Close the rear end of a sealed motor tube on an outdoor robot, to IP65. The tube is aluminium, 50 mm outside, bored to 47 mm for the last 10.5 mm. Taking its end face as zero, a 38 mm brake inside ends 8 mm in; in the brush drive's tube, a 42 mm motor ends 13 mm in. One cable of up to 6.5 mm leaves through a bought gland with an M12 x 1.5 thread, 10 mm long, a body 16 mm across its corners and an O-ring under that body. The cable then runs to a connector that lies 18.5 mm above the tube's axis. The part is fixed for good after the motor is in, since the whole unit is swapped when it fails. Air between -10 and 50 °C, dust, rain. We need 600 a year, and no moulds.

Three paths can leak here: round the cap, round the gland's thread and along the cable. The gland seals the cable, and its O-ring, pressed on the cap's flat end, seals the thread. For the first, a spigot of 46.92 mm enters the tube by 10 mm, with a groove 2 mm wide and a 44.7 mm root. A 1.5 mm O-ring has 1.15 mm of room there, a squeeze of 23 %. Retaining compound holds the cap, so it needs no screws that could leak.

The brake reaches 2 mm into the spigot's length. I bore the spigot to 40 mm, which leaves 1 mm round the brake and 2.35 mm of metal under the groove. The larger motor ends 3 mm before the cap.

The end wall is 8 mm thick, nearly the gland's whole thread. The hole sits 12 mm above the axis: nearer the connector's height, yet still inside the 40 mm bore and with the gland's body within the cap's outline. Turned from 6061 bar, then drilled and tapped.

CAD program (CadQuery, mm):

```python
"""Motor rear cap. The tube's end face lies at z = -147, +z runs into the tube, and +y is up."""

import cadquery as cq

MOTOR_D = 50
MOTOR_L = 155
REAR_FLANGE = 8
CAP_SPIGOT, CAP_SEAT_D, CAP_PLAY, CAP_RECESS_D = 10, 47, 0.08, 40
ORING_ROOT_D = 44.7
ORING_GROOVE = 2
ORING_BACK = 2
MOTOR_GLAND_UP = 12


def revolved(points):
    """A round piece from its (radius, z) outline, revolved about z."""
    return cq.Workplane("XZ").polyline(points).close().revolve(360, (0, 0, 0), (0, 1, 0))


EDGE = 0.5
SPIGOT_R = (CAP_SEAT_D - CAP_PLAY) / 2
SLEEVE_TO = REAR_FLANGE - MOTOR_L
ORING_Z = SLEEVE_TO + ORING_BACK + ORING_GROOVE / 2


def broken(outside, inside):
    """A ring's outline from its outside and its bore, both listed from the same end."""
    return outside + inside[::-1]


REAR_CAP_OUT = [
    (SPIGOT_R - EDGE, SLEEVE_TO + CAP_SPIGOT),
    (SPIGOT_R, SLEEVE_TO + CAP_SPIGOT - 2 * EDGE),
    (SPIGOT_R, SLEEVE_TO),
    (MOTOR_D / 2, SLEEVE_TO),
    (MOTOR_D / 2, 2 * EDGE - MOTOR_L),
    (MOTOR_D / 2 - 2 * EDGE, -MOTOR_L),
]
REAR_CAP_IN = [
    (CAP_RECESS_D / 2, SLEEVE_TO + CAP_SPIGOT),
    (CAP_RECESS_D / 2, SLEEVE_TO),
    (0, SLEEVE_TO),
    (0, -MOTOR_L),
]


def groove(r0, r1, z, width):
    return revolved([(r0, z), (r1, z), (r1, z + width), (r0, z + width)])


cap = (
    revolved(broken(REAR_CAP_OUT, REAR_CAP_IN))
    .cut(groove(ORING_ROOT_D / 2, MOTOR_D, ORING_Z - ORING_GROOVE / 2, ORING_GROOVE))
    .copyWorkplane(cq.Workplane("XY", origin=(0, 0, SLEEVE_TO)))
    .pushPoints([(0, MOTOR_GLAND_UP)])
    .hole(12)  # M12 x 1.5 for the gland
)

result = cap
```
